At the end of a monitor's support arm, this part swivels in the arm and carries the tilting mast. 120 a year.

Datum: swivel axis, at the upper bush's flange; z up, x along the tilt axis.
- Below: two plain bushes, down to z = −49. Their bore is 20.04 mm as made, and about 19.98 mm once they are pressed into the arm. Under them a cap with a 14.1 mm square pocket must turn with this part; an M8 x 16 screw and disc spring hold it with 1 kN.
- A 5 x 12 mm stop pin stands 6 mm down into the arm's groove, 17 mm from the axis, at 175° from +x.
- Above: tilt axis at z = 29.5, an M8 bolt. The mast's tongue is 30 mm wide, with a 1.6 mm friction washer on each side. Its toe stops on a floor 19 mm below the axis.
- Spring caps bear outside at x = ±21, with 2 kN from two nested disc springs.
- The monitor asks 1.6 N m of tilt friction.

Most of this part is round about the swivel axis, so it starts on the lathe: 6061 bar with a 19.94 mm journal below a 48 mm head. The fork and the square are then milled.

The journal runs to z = −51, 2 mm into the cap. Its last 2.5 mm are a 14 mm square, which keys the cap, so swivelling can't loosen the screw. An M8 thread goes up its centre.

Tongue and washers need 33.2 mm, and the spring caps sit 42 mm apart, which leaves two cheeks of 4.4 mm. That suits me: thin cheeks bend inward, so the bolt really presses the washers. At a friction of 0.2 they hold 2 × 0.2 × 2,000 × 0.009 = 7.2 N m, over four times what the monitor asks.

The fork's floor lies at z = 10.5 and stops the tongue's toe. It is thick enough for the stop pin's hole, 6 mm deep from below. The piece is tumbled and anodised.

The model, in build123d:

```python
"""Knuckle. Its cheeks are thin, so that the tilt screw draws them onto the friction washers.
Here z is counted from the floor: the brief's datum lies at z = 844.5."""

import math
from collections import namedtuple
from build123d import *

SWING_TURN = -8
SWING_Z = (797, 843)
JOURNAL = 20
BUSH = (24, 14, 28, 1.5)
SQUARE = 14
SQUARE_R = 2.5
SQUARE_IN = 2
CAP_GAP = 0.5
STOP_PIN, STOP_R = (5, 12), 17  # half of its length stands out, into a groove in the swing arm's hub
SWING_PIN, SWING_PIN_HOLE = (STOP_PIN[0], 20), 4.98  # the stop pin at the arm's other end, and its hole: not in this part
SWING_RANGE = (-20, 0)
SWIVEL_RANGE = (-40, 10)
MONITOR_TURN, KNUCKLE_D, KNUCKLE_W, TONGUE, TILT_Z, TILT_R = 12, 48, 42, 30, 874, 19
FRICTION_WASHER = (28, 8.4, 1.6)
PITCH = {2: 0.4, 2.5: 0.45, 3: 0.5, 4: 0.7, 5: 0.8, 6: 1, 8: 1.25, 10: 1.5, 12: 1.75, 16: 1, 19: 1, 22: 1}
REAM_ROOM = 0.5  # how much deeper a blind hole is drilled than reamed
UP, DOWN = Vector(0, 0, 1), Vector(0, 0, -1)
Drilled = namedtuple("Drilled", "at way d depth thread through sink counter reamed", defaults=(0, True, 0, None, False))
Profile = namedtuple("Profile", "outside inside")


def polar(r, angle, z=0):
    return Vector(r * math.cos(math.radians(angle)), r * math.sin(math.radians(angle)), z)


def disc(d, z0, z1, on=Plane.XY):
    return Solid.make_cylinder(d / 2, z1 - z0, on.offset(z0))


def plain(points, way, d, depth, **words):
    return [Drilled(Vector(p), Vector(way), d, depth, **words) for p in points]


def tapped(points, way, m, depth, through=True):
    """A blind one is drilled three pitches deeper than its thread."""
    return plain(points, way, m, depth if through else depth + 3 * PITCH[m], thread=depth, through=through)


def cutters(holes):
    """What the drills take away. Threads are plain, at the major diameter."""
    solids = []
    for h in holes:
        end = h.depth + 0.3 * h.through
        if h.thread and not h.through:
            side = [(h.d / 2, h.thread), ((h.d - PITCH[h.d]) / 2, h.thread), ((h.d - PITCH[h.d]) / 2, end)]
        elif h.reamed and not h.through:
            side = [(h.d / 2, end), (h.d / 2 - 0.1, end), (h.d / 2 - 0.1, end + REAM_ROOM)]
            end += REAM_ROOM
        else:
            side = [(h.d / 2, end)]
        if h.sink:
            side = [(h.sink / 2 + 1, -1), (h.d / 2, (h.sink - h.d) / 2), *side]
        elif h.counter:
            side = [(h.counter[0] / 2, -0.3), (h.counter[0] / 2, h.counter[1]), (h.d / 2, h.counter[1]), *side]
        else:
            side = [(h.d / 2, -0.3), *side]
        outline = Wire.make_polygon([(r, 0, z) for r, z in [(0, side[0][1]), *side, (0, end)]])
        solids.append(Solid.revolve(Face(outline), 360, Axis.Z).moved(Location(Plane(h.at, z_dir=h.way))))
    return solids


def steps(z, *lengths):
    """Corners (r, z) of a stepped diameter that starts at z; each step is (d, the z where it ends)."""
    points = []
    for d, end in lengths:
        points += [(d / 2, z), (d / 2, end)]
        z = end
    return points


def turned_outline(profile, chamfer_size=0.4):
    """Outside and inside of a turned piece from its low end up, with a lead-in chamfer on every square outer corner."""
    low, high = profile.outside[0][1], profile.outside[-1][1]
    inside = profile.inside or [(0, low), (0, high)]
    loop, out = [Vector(*p) for p in profile.outside + inside[::-1]], []
    for k, p in enumerate(loop):
        a, b = p - loop[k - 1], loop[(k + 1) % len(loop)] - p
        size = min(chamfer_size, 0.4 * a.length, 0.4 * b.length)
        square = p.X > 0 and a.normalized().cross(b.normalized()).Z > 0.999
        out.append([(q.X, q.Y) for q in ([p - a.normalized() * size, p + b.normalized() * size] if square and size >= 0.15 else [p])])
    count = len(profile.outside)
    return sum(out[:count], []), sum(out[count:], [])[::-1]


def section_of(profile):
    outside, inside = turned_outline(profile)
    return Face(Wire.make_polygon([(r, 0, z) for r, z in outside + inside[::-1]]))


def rounded(corners, grow=0):
    """A flat outline through corners (x, y) or (x, y, radius), grown all round."""
    points, count = [Vector(*c[:2]) for c in corners], len(corners)
    hand = math.copysign(1, sum(points[k - 1].cross(points[k]).Z for k in range(count)))
    bends = []
    for k, (p, corner) in enumerate(zip(points, corners)):
        a, b = (p - points[k - 1]).normalized(), (points[(k + 1) % count] - p).normalized()
        p += (a + b).cross(UP) * hand * grow / (1 + a.dot(b))
        r = max(corner[2] + grow * math.copysign(1, hand * a.cross(b).Z), 0) if corner[2:] else 0
        half = math.radians(a.get_angle(b)) / 2
        bends.append((p - a * r * math.tan(half), p + (b - a).normalized() * r * (1 / math.cos(half) - 1), p + b * r * math.tan(half)) if r else (p, p, p))
    edges = []
    for k, (start, middle, end) in enumerate(bends):
        edges += [Edge.make_line(bends[k - 1][2], start)] if (start - bends[k - 1][2]).length > 1e-6 else []
        edges += [Edge.make_three_point_arc(start, middle, end)] if start != end else []
    face = Face(Wire(edges))
    return face if face.normal_at().Z > 0 else -face


def window(u0, u1, v0, v1, r):
    return [(u0, v0, r), (u1, v0, r), (u1, v1, r), (u0, v1, r)]


def prism(face, plane, z0, z1):
    return Solid.extrude(plane.offset(z0) * face, plane.z_dir * (z1 - z0))


THRUST_Z = SWING_Z[0] - BUSH[3], SWING_Z[1] + BUSH[3]
KNUCKLE_END = THRUST_Z[0] - SQUARE_IN
SQUARE_H = SQUARE_IN + CAP_GAP
STOP_ANGLES = SWING_TURN + sum(SWING_RANGE) / 2, 180 + SWING_TURN - MONITOR_TURN - sum(SWIVEL_RANGE) / 2  # of the pins at the arm's other end and in this part
STOP_OUT = STOP_PIN[1] / 2
STOP_HOLES = (SWING_PIN_HOLE, SWING_PIN[1] - STOP_OUT), (STOP_PIN[0], STOP_PIN[1] - STOP_OUT)  # across and deep


def stop_pin_hole(k):
    return plain([polar(STOP_R, STOP_ANGLES[k], THRUST_Z[k])], (DOWN, UP)[k], *STOP_HOLES[k], reamed=True, through=False)


def square_outline(grow=0):
    return rounded(window(-SQUARE / 2, SQUARE / 2, -SQUARE / 2, SQUARE / 2, SQUARE_R), grow)


def square_waste(low):
    """What is milled from a journal's end, to leave the square that keys the cap."""
    return disc(2 * JOURNAL, low, low + SQUARE_H) - prism(square_outline(), Plane.XY, low, low + SQUARE_H)


SLOT, SLOT_Z = TONGUE + 2 * FRICTION_WASHER[2], TILT_Z - TILT_R


def knuckle_profile():
    return Profile(steps(KNUCKLE_END, (JOURNAL - 0.06, THRUST_Z[1]), (KNUCKLE_D, TILT_Z + TILT_R)), [])


def knuckle_holes():
    return tapped([UP * KNUCKLE_END], UP, 8, 15, False) + plain([(KNUCKLE_W / 2, 0, TILT_Z)], (-1, 0, 0), 8.1, KNUCKLE_W, reamed=True) + stop_pin_hole(1)


def cheek_outline():
    return rounded([(-TILT_R, SLOT_Z), (TILT_R, SLOT_Z), (TILT_R, TILT_Z + TILT_R, TILT_R - 1), (-TILT_R, TILT_Z + TILT_R, TILT_R - 1)])


with BuildPart() as part:
    revolve(section_of(knuckle_profile()), Axis.Z)
    cheeks = [prism(cheek_outline(), Plane.YZ, x, x + (KNUCKLE_W - SLOT) / 2) for x in (-KNUCKLE_W / 2, SLOT / 2)]
    add(disc(2 * KNUCKLE_D, SLOT_Z, TILT_Z + KNUCKLE_D) - cheeks, mode=Mode.SUBTRACT)
    add(square_waste(KNUCKLE_END), mode=Mode.SUBTRACT)
    add(cutters(knuckle_holes()), mode=Mode.SUBTRACT)

result = part.part
```
